Our transformer tank is oval in plan, and this part closes the wall at each end. We build 400 tanks a year, so 800 parts.

Set out from the centre of the end's curve, at the wall's lower edge:

- Neighbouring wall panels, 1.5 mm thick, arrive with their inner faces at 189 mm radius, 57° to each side of the tank's long axis.
- Below is the tank's pan, a 3 mm wall between radii of 187 and 190 mm.
- Above, at 780 mm, lies an 8 mm rim that reaches from 185 to 245 mm radius.
- Five upright cooling ribs, 6 mm thick, are welded on the outside, 22° apart.
- Stiffeners from the tank's long sides end on the inside, 45 mm up.

All seams must hold mineral oil. The tank sees 0.3 bar above or below the air outside, and stands outdoors at -45 to +40 °C.

A curved wall carries pressure from inside as plain tension. At 0.3 bar a 189 mm radius in 2 mm sheet sees 0.03 × 189 / 2 = 3 MPa. With 0.3 bar less inside than outside, the same 3 MPa is compression, and the sheet could buckle. Even a long plain tube of this radius and sheet holds up to 210000 × 2³ / (4 × 0.91 × 190³) = 0.067 MPa, or 0.67 bar, and the pan, the rim and the ribs stiffen this wall further. A flat sheet across the same 317 mm opening would bend to about 0.03 × 317² / (2 × 2²) = 377 MPa, which mild steel can't take.

So the part is a plain arc of 114°, 780 mm high, with its inner face at 189 mm to meet the panels on either side without a step. Its lower edge stands half on the pan's wall and 1 mm proud of it, and its upper edge meets the rim 4 mm outside the rim's bore. There are no holes or folds, so the only places that could leak are the welds: the seams round its edges, and those of the ribs and stiffeners, where a burn-through or a crack would open the 2 mm sheet. The tank's leak test must take in both.

DC01 rolls easily and welds well, and 2 mm lies between the 1.5 mm panels and the 3 mm pan. The blank, about 378 × 780 mm, is laser-cut and rolled, which needs no die for 800 a year. Paint goes on with the finished tank.

CAD program (build123d, mm):

```python
"""End shell."""

import math
from functools import cache
from build123d import *

TANK_R = 189
WALL_H = 780
SHELL_T = 2
FAN_STEP = 16.5
SHELL_ARC = (180 + 2 * FAN_STEP, 360 - 2 * FAN_STEP)


def polar(radius, degrees):
    return radius * math.cos(math.radians(degrees)), radius * math.sin(math.radians(degrees))


def ring_sector(inner, outer, start, end):
    middle = (start + end) / 2
    with BuildSketch() as sketch:
        with BuildLine():
            for radius in (inner, outer):
                ThreePointArc(polar(radius, start), polar(radius, middle), polar(radius, end))
            for angle in (start, end):
                Line(polar(inner, angle), polar(outer, angle))
        make_face()
    return sketch.sketch


def prism(sketch, plane, start, end, mode=Mode.ADD):
    extrude(plane.offset(start) * sketch, amount=end - start, dir=plane.z_dir, mode=mode)


@cache
def make_end_shell():
    with BuildPart() as shell:
        prism(ring_sector(TANK_R, TANK_R + SHELL_T, *SHELL_ARC), Plane.XY, 0, WALL_H)
    return shell.part


result = make_end_shell()
```
